Cover for the electronics of a small quadcopter, 300 a year. Datum: centre of the motor square, belly z = 0, nose toward -y.
- Sits on a rim at z 44, 50 mm wide, from y -61 to 55.
- Body ledges at x ±21 and outward, y -24 to -20, underside z 42.4, are there to hold it down in front. At the tail, 2 x 6 mm screws come through the body at x ±9.5, z 40.9, from a face at y 52.4.
- 75 mm propellers at (±49.5, ±49.5) sweep over its edges, down to z 55.4 at the rim and z 56 over the roof.
- A blower, 30 x 30 mm, centred at (0, 16) with its top at z 50.5, draws 0.22 l/s of outside air through the lid. A 1 mm foam seal on it should be squeezed to 0.7 mm.
- A heat sink below reaches z 50.8 from y -16 to 1.
- Two Wi-Fi aerials, 7 x 20 mm, must see out from under it.
- A USB-C plug enters the +x side to reach the flight controller, centred at y 0, z 40.85. It needs a way 13.2 mm wide and 7.5 mm high, so up to z 44.6.
- The aircraft, 3.1 N, gets picked up by it.

The aerials decide the material: unfilled white PA12 passes radio, where a carbon-filled grade would screen it. Powder printing makes the hooks and the fluted dome without tooling.

The 1.3 mm shell rises to z 52.3. An 8 mm radius flute along each side drops to z 48.3 under the blades, leaving about 7 mm there and over 3 mm at the flute's inner edge. A recess 0.2 mm deep puts the inner face at z 51.2, which squeezes the seal to 0.7 mm and clears the heat sink by 0.4 mm.

Twenty-six holes of 2.4 mm lie over the blower. Two flats inside the nose take the aerials.

For fitting, the lid comes down 2.5 mm forward and slides back, so that two hooks pass under the ledges. Two lugs at the tail, with 1.7 mm pilots, take the screws. Hooks and screws share the 3.1 N when it is lifted.

CAD program (CadQuery, mm):

```python
"""Lid."""

import math
import cadquery as cq

WALL, RIM, PLAY, LEAD_IN = 1.5, 44, 0.2, 0.3
HULL = [
    (0, 19.1, -51, 6, 3.4, 53, 5),
    (8, 19.4, -55.6, 10.5, 2.9, 53.3, 5.7),
    (14, 20.1, -58.6, 14.6, 2.55, 53.6, 6.7),
    (20, 21.4, -60, 19, 2.4, 54.1, 8.5),
    (26, 23.4, -60.4, 24.5, 2.35, 54.5, 11),
    (32, 24.6, -60.7, 29.5, 2.3, 54.8, 13),
    (38, 24.9, -60.9, 32.5, 2.28, 55, 13.7),
    (RIM, 25, -61, 34, 2.25, 55, 14),
]
TAIL_FULL = 2.8  # fullness of the tail's curve
USB_PORT = (13.2, 7.5)  # for a USB-C plug's body (12.35 x 6.5)
SCREW_PILOT = 1.7
PILOT_L = 5.6
BOSS_D = 4.8
LID_BAND, LID_TOP, LID_WALL = 46.2, 52.3, 1.3
DOME_NOSE, DOME_SIDE, DOME_TAIL = 34, 5, 22  # how far the dome draws in from the rim
FLUTE_R, FLUTE_X, FLUTE_Z = 8, 23.6, 56.3
SCOOP_R, SCOOP_X, SCOOP_Z, SCOOP_Y = 7.6, 23.5, 54.3, -17
DISH_D, DISH_Y, DISH_DEEP = 11.4, -26, 0.3
LID_VENT_D, LID_VENT_Y, LID_VENT_PITCH = 2.4, 16, (3.7, 4.6)
LID_VENT_COLUMNS = [2, 3, 4, 4, 4, 4, 3, 2]
HOOK_X, HOOK_Y, HOOK_Z, HOOK_T, HOOK_GAP, LID_SLIDE = 22.2, -24, 42.4, 2.2, 0.3, 2.5  # hooks that slide back under ledges
LIP_Y = (10, 28)  # locating lips
SEAM, FLUTE_EDGE = 0.3, 1  # the chamfers that mark the seam, and the rounding along the flutes
RECESS_W, RECESS_DEEP = 30.6, 0.2  # in the roof, over the blower and the heat sink
LID_SCREW_X = 9.5
LID_SCREW_Z = 40.9
LID_SEAT_Y = 52.4
BOARD_T = 1.6
FC_T = 1.2
ESC_Z, STANDOFF = 31.4, (4, 4, 4, 3.2)  # the standoff: across flats, height, length of the stud, depth of the thread
GROMMET_FLANGE = 1
ESC_TOP = ESC_Z + BOARD_T
FC_Z = ESC_TOP + STANDOFF[1] + GROMMET_FLANGE
FC_TOP = FC_Z + FC_T
USB_SOCKET = (8.94, 7.35, 3.3)
USB_Z = FC_TOP + USB_SOCKET[2] / 2
BLOWER = (30, 30, 4)
SINK_FINS = 28
SINK_FIN_T = 0.2
SINK_PITCH = 0.8
SINK_L = 17
SINK_W = (SINK_FINS - 1) * SINK_PITCH + SINK_FIN_T
SINK_Y = LID_VENT_Y - BLOWER[1] / 2 - SINK_L / 2
AERIAL, AERIAL_X, AERIAL_Y, AERIAL_Z, AERIAL_TILT = (7, 20, 0.3), 5, -39, 48.9, 8  # on two flats in the lid's nose
SIDES = (-1, 1)
AERIAL_PLACES = [cq.Location((s * AERIAL_X, AERIAL_Y, AERIAL_Z), (AERIAL_TILT, 0, 0)) for s in SIDES]


def block(x0, x1, y0, y1, z0, z1):
    """A box between two corners."""
    return cq.Workplane(origin=(min(x0, x1), min(y0, y1), min(z0, z1))).box(abs(x1 - x0), abs(y1 - y0), abs(z1 - z0), centered=False)


def plan(z, half, nose, nose_depth, full, tail, tail_depth, inset=0.0):
    """The body's outline at one height: straight sides between two superellipses."""
    def end(y, depth, power, way):
        turns = [math.radians(a) for a in (0, 9, 25, 45, 65, 90, 115, 135, 155, 171, 180)]
        radii = [(abs(math.cos(t)) ** power + abs(math.sin(t)) ** power) ** (-1 / power) for t in turns]
        return [(way * (half - inset) * r * math.cos(t), y + way * ((depth - inset) * r * math.sin(t) - depth)) for t, r in zip(turns, radii)]

    front, back = end(nose, nose_depth, full, -1), end(tail, tail_depth, TAIL_FULL, 1)
    return (
        cq.Workplane(origin=(0, 0, z))
        .spline(front, tangents=[(0, -1), (0, 1)], scale=False)
        .lineTo(*back[0])
        .spline(back[1:], tangents=[(0, 1), (0, -1)], scale=False, includeCurrent=True)
        .close()
    )


def usb_way():
    """The way of a USB-C plug to the flight controller, across the seam of body and lid."""
    return cq.Workplane("YZ", origin=(21, 0, USB_Z)).rect(*USB_PORT).extrude(5).edges("|X").fillet(1)


def dome(inset=0.0):
    """The lid as a solid, drawn in by inset: a band on the rim, a dome, a flute along each side and a scoop by each front rotor."""
    _, half, nose, nose_depth, full, tail, tail_depth = HULL[-1]
    outlines = [
        plan(LID_BAND - inset + (LID_TOP - LID_BAND) * (1 - (1 - u) ** 2) / 0.99, half - DOME_SIDE * u * u, nose + DOME_NOSE * u, nose_depth * (1 - 0.6 * u), full + u,
             tail - DOME_TAIL * u * u - u, tail_depth * (1 - 0.5 * u), inset=inset).val()
        for u in (0, 0.15, 0.3, 0.45, 0.6, 0.75, 0.9)
    ]
    cover = plan(*HULL[-1], inset=inset).extrude(LID_BAND - RIM - inset).union(cq.Workplane(obj=cq.Solid.makeLoft(outlines)))
    r = SCOOP_R + inset
    for s in SIDES:
        flute = cq.Workplane("XZ", origin=(s * FLUTE_X, 70, FLUTE_Z)).circle(FLUTE_R + inset).extrude(140)
        scoop = (
            cq.Workplane(origin=(s * SCOOP_X, SCOOP_Y, SCOOP_Z))
            .moveTo(0, -60)
            .lineTo(r, -60)
            .lineTo(r, 0)
            .threePointArc((r * math.sqrt(0.5), r * math.sqrt(0.5)), (0, r))
            .close()
            .revolve(360, (0, 0), (0, 1))
        )
        cover = cover.cut(flute).cut(scoop)
    return cover


side = HULL[-1][1] - WALL - PLAY
core = dome(LID_WALL / 2)

lid = dome()
lid = lid.faces(">Z").edges("|Y").sort(lambda e: e.Length())[-2:].fillet(FLUTE_EDGE)
lid = lid.faces("<Z").edges().chamfer(SEAM)
lid = lid.cut(dome(LID_WALL))
for y, width, length in (
    (LID_VENT_Y + LID_SLIDE / 2, RECESS_W, BLOWER[1] + LID_SLIDE + 2 * LEAD_IN),
    (SINK_Y, SINK_W + 2, SINK_L + 2),
):
    lid = lid.cut(cq.Workplane(origin=(0, y, LID_TOP - LID_WALL + RECESS_DEEP)).rect(width, length).extrude(-1).edges("|Z").fillet(1))
vents = [
    ((k - (len(LID_VENT_COLUMNS) - 1) / 2) * LID_VENT_PITCH[0], LID_VENT_Y + (j - (count - 1) / 2) * LID_VENT_PITCH[1])
    for k, count in enumerate(LID_VENT_COLUMNS)
    for j in range(count)
]
lid = lid.cut(cq.Workplane(origin=(0, 0, LID_TOP - 3)).pushPoints(vents).circle(LID_VENT_D / 2).extrude(4))
lid = lid.cut(cq.Workplane(origin=(0, DISH_Y, LID_TOP - DISH_DEEP)).circle(DISH_D / 2).extrude(1))
lid = lid.cut(usb_way())

for s in SIDES:  # for the two screws, rooted in the dome
    lug = (s * LID_SCREW_X - BOSS_D / 2, s * LID_SCREW_X + BOSS_D / 2, LID_SEAT_Y - PILOT_L, LID_SEAT_Y)
    lid = lid.union(block(*lug, RIM, LID_TOP).intersect(core).union(block(*lug, LID_SCREW_Z - BOSS_D / 2, RIM)))
for place in AERIAL_PLACES:  # for the aerials
    flat = cq.Workplane(cq.Plane(place)).workplane(offset=AERIAL[2]).box(AERIAL[0] + 0.4, AERIAL[1] + 0.4, 3, centered=(True, True, False))
    lid = lid.union(flat.intersect(core))

# Hooks, locating lips and pilot holes
for s in SIDES:
    lid = (
        lid.union(block(s * (HOOK_X - 1.1), s * side, HOOK_Y - 4, HOOK_Y - 0.4, HOOK_Z - HOOK_GAP - HOOK_T, LID_BAND))
        .union(block(s * (HOOK_X - 1.1), s * side, HOOK_Y - 1, HOOK_Y + LID_SLIDE - 0.5, HOOK_Z - HOOK_GAP - HOOK_T, HOOK_Z - HOOK_GAP))
        .union(block(s * (side - 1.2), s * side, *LIP_Y, RIM - 1.8, LID_BAND + 0.8))
        .union(block(s * (side - 1.2), s * (side + 1), *LIP_Y, RIM + 0.3, LID_BAND + 0.8))
    )
lid = lid.cut(
    cq.Workplane("XZ", origin=(0, LID_SEAT_Y, 0))
    .pushPoints([(s * LID_SCREW_X, LID_SCREW_Z) for s in SIDES])
    .circle(SCREW_PILOT / 2)
    .extrude(PILOT_L)
)

result = lid
```
